The user of a hand crimper squeezes with up to 350 N, 25,000 times in the tool's life, often with oily hands. Each of the two steel handles is a channel 10.4 mm wide with a rounded back and bare edges on its open side, which faces the other handle, and its last 97 mm are free to be covered. Measured from the front of that length, the handle is about 11 mm deep at 0 mm and 15 mm deep at 70 mm, and it ends in a blunt corner. What is wanted is a covering that spreads the load on the palm and fingers and stays on without glue. There are two colours, 8,000 of each a year.

The 350 N comes on the rounded backs: the palm presses on one handle's and the fingers on the other's. Fingertips and thumb curl round to the bare edges, so the grip is a closed sleeve that also bridges the channel's open side. It is moulded in TPE, soft enough to be stretched over the handle and to be stripped off a core of the same shape. One mould serves both colours.

The handle does the holding. It is deeper near its end than at the grip's mouth, so the sleeve has to stretch to come off. The bore is also 0.2 mm undersize on the flanks and back.

The grip is 99 mm long, enough for the breadth of a hand, and closed at the tip to cover the blunt corner. It is 13.6 mm wide, which gives side walls of 1.8 mm. Its depth grows from about 16 mm at the mouth to 19 mm near the little finger, then tapers. The back is rounded at up to 6.5 mm for the palm or the fingers that press on it, and the inner side, towards the other handle, at up to 4 mm.

CAD program (CadQuery, mm):

```python
"""Dark grip."""

import math
import cadquery as cq

HANDLE_W, EAR_W = 10.4, 15
BACK = [(20, 22.6, 0), (68, 28.7, 400), (150, 31, 180), (197, 40, 300), (256, 45, 0)]
INNER_EDGE = [(59.3, 50, 0), (59.3, 9.6, 2.5), (208, 26.8, 100), (233.5, 27.2, 28), (246.5, 41, 2), (246.5, 50, 0)]
GRIP_AT, GRIP_ANGLE, GRIP_L, GRIP_W, GRIP_STRETCH = (151.5, 25.5), 9, 99, 13.6, 0.2
GRIP_BACK_R, GRIP_INNER_R, GRIP_TIP_R = 6.5, 4, 2
GRIP_ROWS = [(-8.2, 7.5), (-8.3, 7.5), (-8.6, 7.7), (-8.9, 8), (-9.3, 8.3), (-9.7, 8.3),  # inner side and back, at even steps
             (-10.3, 8), (-11.1, 7.5), (-12, 6.9), (-11.5, 6.4), (-8.2, 5.8), (-1.4, 4.7)]


def rounded(corners):
    """A line through the corners."""
    points = [cq.Vector(x, y, 0) for x, y, _ in corners]
    line = cq.Workplane("XY").moveTo(points[0].x, points[0].y)
    for before, corner, after, (_, _, radius) in zip(points, points[1:], points[2:], corners[1:]):
        back, ahead = (before - corner).normalized(), (after - corner).normalized()
        half_angle = back.getAngle(ahead) / 2
        reach = radius / math.tan(half_angle)
        start, end = corner + back * reach, corner + ahead * reach
        middle = corner + (back + ahead).normalized() * (radius / math.sin(half_angle) - radius)
        line = line.lineTo(start.x, start.y).threePointArc((middle.x, middle.y), (end.x, end.y))
    return line.lineTo(points[-1].x, points[-1].y)


def channel(inset):
    """The handle's U, filled solid and untrimmed, inset from its outer face."""
    half, middle = HANDLE_W / 2 - inset, HANDLE_W / 2
    (x0, y0, _), (x1, y1, _) = BACK[:2]
    return (
        cq.Workplane(cq.Plane(origin=(x0, y0, 0), xDir=(0, 0, 1), normal=(x1 - x0, y1 - y0, 0)))
        .moveTo(-half, middle + 60)
        .lineTo(-half, middle)
        .threePointArc((0, middle - half), (half, middle))
        .lineTo(half, middle + 60)
        .close()
        .sweep(rounded(BACK).wire())
    )


def grip_outside():
    sections = []
    for k, (inner, back) in enumerate(GRIP_ROWS):
        depth = back - inner
        section = (
            cq.Sketch()
            .push([(inner + depth / 2, 0)])
            .rect(depth, min(GRIP_W, 2 * depth))
            .reset()
            .vertices(">X")
            .fillet(min(GRIP_BACK_R, 0.55 * depth))
            .reset()
            .vertices("<X")
            .fillet(min(GRIP_INNER_R, 0.4 * depth))
            .reset()
        )
        plane = cq.Plane.named("YZ", (k * GRIP_L / (len(GRIP_ROWS) - 1), 0, 0))
        sections.append(section.faces().val().moved(plane.location).outerWire())
    body = cq.Workplane(obj=cq.Solid.makeLoft(sections).clean())
    return body.faces(">X").edges().fillet(GRIP_TIP_R)


def grip_room():
    outline = rounded(INNER_EDGE).close().extrude(EAR_W, both=True)
    return (
        channel(GRIP_STRETCH)
        .intersect(outline)
        .translate((-GRIP_AT[0], -GRIP_AT[1], 0))
        .rotate((0, 0, 0), (0, 0, 1), -GRIP_ANGLE)
    )


result = grip_outside().cut(grip_room())
```
